- Closes the battery opening in a forklift's side; one person takes it off and hangs it back.
- Datum: u from the opening's middle, z above the floor, mm.
- Opening in the 3 mm skin, to be filled flush: u ±302, from z 434 up, lower corners R12. The hood begins at z 1140.
- Behind it: a deck edge and a frame bar with M6 threads at u ±260, z 450 and 1119. They may be off by 1 mm. Flanged screw heads, 13.6 across.
- Two hooks are welded to its inner face at u ±200, to stand in the deck.
- Two bought push-in pulls at u ±144, z 1058: body 104 x 68, corners R6, rim 114 x 78.
- Knocks from passing trolleys; painted in the truck's colour.
- 300 a year.

To lie flush with a 3 mm skin, the door is a flat sheet of the same 3 mm. S235 at that gauge takes a trolley's knock without a frame behind it, and the door weighs under 10 kg, so one person can lift it.

It measures 600 wide, from z 436 to z 1139. That leaves a 2 mm gap at the sides and below, and 1 mm under the hood. The lower corners have R10, which keeps the gap even round the opening's R12.

The hooks bear the weight while the screws go in. The screw holes are 9 mm for M6, so each screw may sit 1.5 mm off; the flanged heads still cover the holes. Two windows take the pulls, whose rims hide the cut edges.

One laser cut makes the whole piece, with no bend to spoil its flatness. Its edges are brushed by 0.3 mm before coating, for hands and for the paint.

The part in FreeCAD (millimetres):

```python
"""Side door."""

import FreeCAD as App
import Part
from FreeCAD import Vector

SIDES = (1, -1)  # right, left
SKIN = 3
BELT_Z = 1140
PULL_W, PULL_H, PULL_RIM, PULL_R = 114, 78, 5, 6
SIDE_PULL = 144
SIDE_PULL_Z = 1058
SIDE_DOOR_HALF, SIDE_DOOR_LOW = 300, 436
SKIN_HOLE = 9  # under the flanges of M6 screws; it takes up the error in the threads' places
EDGE_BREAK = 0.3  # cut edges that a hand meets are brushed where the piece is too large to tumble
PLATE = 20
DECK_Z = 440
HOOP_H = 40
HOOP_TOP = BELT_Z - 1
HOOP_Z = HOOP_TOP - HOOP_H / 2
SIDE_DOOR_SCREWS = [(u, z) for u in (-260, 260) for z in (DECK_Z + PLATE / 2, HOOP_Z)]


def outline(*points):
    """A face on the YZ plane through square corners (u, v, corner radius)."""
    corners = []
    for i, (u, v, r) in enumerate(points):
        p = Vector(0, u, v)
        before = (Vector(0, *points[i - 1][:2]) - p).normalize()
        after = (Vector(0, *points[(i + 1) % len(points)][:2]) - p).normalize()
        inward = before + after
        centre = p + inward * r
        middle = centre - inward.normalize() * r
        corners.append((p + before * r, middle, p + after * r))
    edges = []
    for i, corner in enumerate(corners):
        edges.append(Part.LineSegment(corners[i - 1][2], corner[0]).toShape())
        edges.append(Part.Arc(*corner).toShape())
    return Part.Face(Part.Wire(edges))


def both_ways(*half):
    """The points of a right half, and their mirror images in reverse."""
    return [*half, *[(-p[0], *p[1:]) for p in reversed(half)]]


def window(u, v, w, h, r):
    """A rounded rectangle centred on (u, v)."""
    return outline(
        (u + w / 2, v - h / 2, r),
        (u + w / 2, v + h / 2, r),
        (u - w / 2, v + h / 2, r),
        (u - w / 2, v - h / 2, r),
    )


def break_edges(piece, t, size):
    """Chamfers the outline and the openings of a sheet t thick, on both faces."""
    # edges through the thickness have their centres at mid-thickness
    rims = [e for e in piece.Edges if abs(e.CenterOfMass.x - t / 2) > t / 4]
    return piece.makeChamfer(size, rims)


PULL_CUT = (PULL_W - 2 * PULL_RIM, PULL_H - 2 * PULL_RIM, PULL_R)
through = Vector(SKIN, 0, 0)

door = outline(*both_ways((SIDE_DOOR_HALF, SIDE_DOOR_LOW, 10), (SIDE_DOOR_HALF, HOOP_TOP, 2))).extrude(through)
for s in SIDES:
    door = door.cut(window(s * SIDE_PULL, SIDE_PULL_Z, *PULL_CUT).extrude(through))
door = break_edges(door, SKIN, EDGE_BREAK)

# screw holes stay sharp
for u, z in SIDE_DOOR_SCREWS:
    door = door.cut(Part.makeCylinder(SKIN_HOLE / 2, SKIN + 2, Vector(-1, u, z), Vector(1, 0, 0)))

result = door
Part.show(result)
```
